A gearmotor drives a field robot's track through this small gear, in a closed case packed with grease. Measured along the shaft from the motor's face, a boss reaches to 2.5 mm and the 8 mm shaft to 20 mm; the shaft's last 15 mm have a flat 3 mm from the axis. The gear meshes with a wheel of 28 teeth, module 1, 20° pressure angle, whose teeth lie from 12 to 19 mm, at 27.5 mm centre distance. A plain bush, 12 mm bore, sits from 20 to 26 mm, where a plate closes it. Room is 22 mm across up to 7 mm, then 34 mm, but screw heads come within 11.2 mm of the axis up to 10 mm. The wheel must give 4 N m at stall, in both directions. Yearly need: two.

The centre distance leaves 2 × 27.5 − 28 = 27 teeth. At 4 N m the tooth force is 4,000 / 14 = 286 N, and 7 mm of width bends at 286 / (7 × 0.35) = 117 MPa. C45 takes that.

The blank is turned in one piece: an 18 mm hub, the teeth, and a journal of 11.96 mm. The journal runs in the bush, so the tooth force doesn't bend the motor's shaft as an overhung load. It is turned to a close tolerance, because its fit is only 0.04 mm. The part is 22 mm long. It starts 0.5 mm clear of the boss and ends 1 mm short of the plate. The hub's 5 mm wall takes an M5 set screw onto the shaft's flat. The teeth are hobbed, and the hub is smaller than their root, so the cutter runs out freely.

The model, in FreeCAD:

```python
"""Pinion. z = 0 is the hub's end, 3 mm from the motor's face; z points away from the motor."""

import math
import FreeCAD as App
import Part
from FreeCAD import Vector

UP = Vector(0, 0, 1)
LEAD_IN = 0.5
MOTOR_SHAFT_D = 8
MODULE = 1
PRESSURE_ANGLE = 20
PINION_TEETH = 27
GEAR_W = 7
BACKLASH = 0.08
JOURNAL_D = 11.96
PINION_HUB_D, PINION_HUB_L, PINION_SCREW, JOURNAL_L = 18, 9, 6, 6


def turned(outline):
    """A round piece, from the (diameter, z) points of its half section."""
    points = [Vector(d / 2, 0, z) for d, z in outline]
    section = Part.Face(Part.makePolygon(points + points[:1]))
    return section.revolve(Vector(0, 0, 0), UP, 360)


def turn(p, angle):
    """A point turned round the z axis."""
    return App.Rotation(UP, angle).multVec(p)


def ring_of_teeth(arcs, teeth):
    """The outline made of one tooth's arcs, each through three points, repeated round the origin."""
    edges = []
    for k in range(teeth):
        for arc in arcs:
            edges.append(Part.Arc(*[turn(p, k * 360 / teeth) for p in arc]).toShape())
    return Part.Face(Part.Wire(edges))


def spur_outline(teeth):
    """Involute teeth, the first on +x; each flank is the arc through three points of the involute."""
    pitch_r = MODULE * teeth / 2
    base, tip, root = pitch_r * math.cos(math.radians(PRESSURE_ANGLE)), pitch_r + MODULE, pitch_r - 1.25 * MODULE

    def flank(r, side):
        unwound, at_pitch = (math.tan(a) - a for a in (math.acos(min(base / r, 1)), math.radians(PRESSURE_ANGLE)))
        return turn(Vector(r, 0, 0), side * math.degrees((math.pi * MODULE - BACKLASH) / 4 / pitch_r + at_pitch - unwound))

    step, radii = 360 / teeth, (root, pitch_r, tip)
    arcs = [[flank(r, -1) for r in radii], (flank(tip, -1), Vector(tip, 0, 0), flank(tip, 1)), [flank(r, 1) for r in radii[::-1]],
            (flank(root, 1), turn(Vector(root, 0, 0), step / 2), turn(flank(root, -1), step))]
    return ring_of_teeth(arcs, teeth)


teeth, end, c = PINION_HUB_L + GEAR_W, PINION_HUB_L + GEAR_W + JOURNAL_L, LEAD_IN
pinion = turned([(0, 0), (PINION_HUB_D - 2 * c, 0), (PINION_HUB_D, c), (PINION_HUB_D, teeth), (JOURNAL_D, teeth), (JOURNAL_D, end - c), (JOURNAL_D - 2 * c, end), (0, end)])
gear = spur_outline(PINION_TEETH).extrude(UP * GEAR_W)
gear.translate(UP * PINION_HUB_L)
pinion = pinion.fuse(gear).removeSplitter()
pinion = pinion.cut(Part.makeCylinder(MOTOR_SHAFT_D / 2, end + 2, Vector(0, 0, -1)))
end_edges = [e for e in pinion.Edges if abs(e.CenterOfMass.z) < 1e-5]
pinion = pinion.makeChamfer(0.3, [min(end_edges, key=lambda e: e.Length)])
pinion = pinion.cut(Part.makeCylinder(5 / 2, PINION_HUB_D, Vector(0, 0, PINION_SCREW), Vector(1, 0, 0)))  # M5

result = pinion
Part.show(result)
```
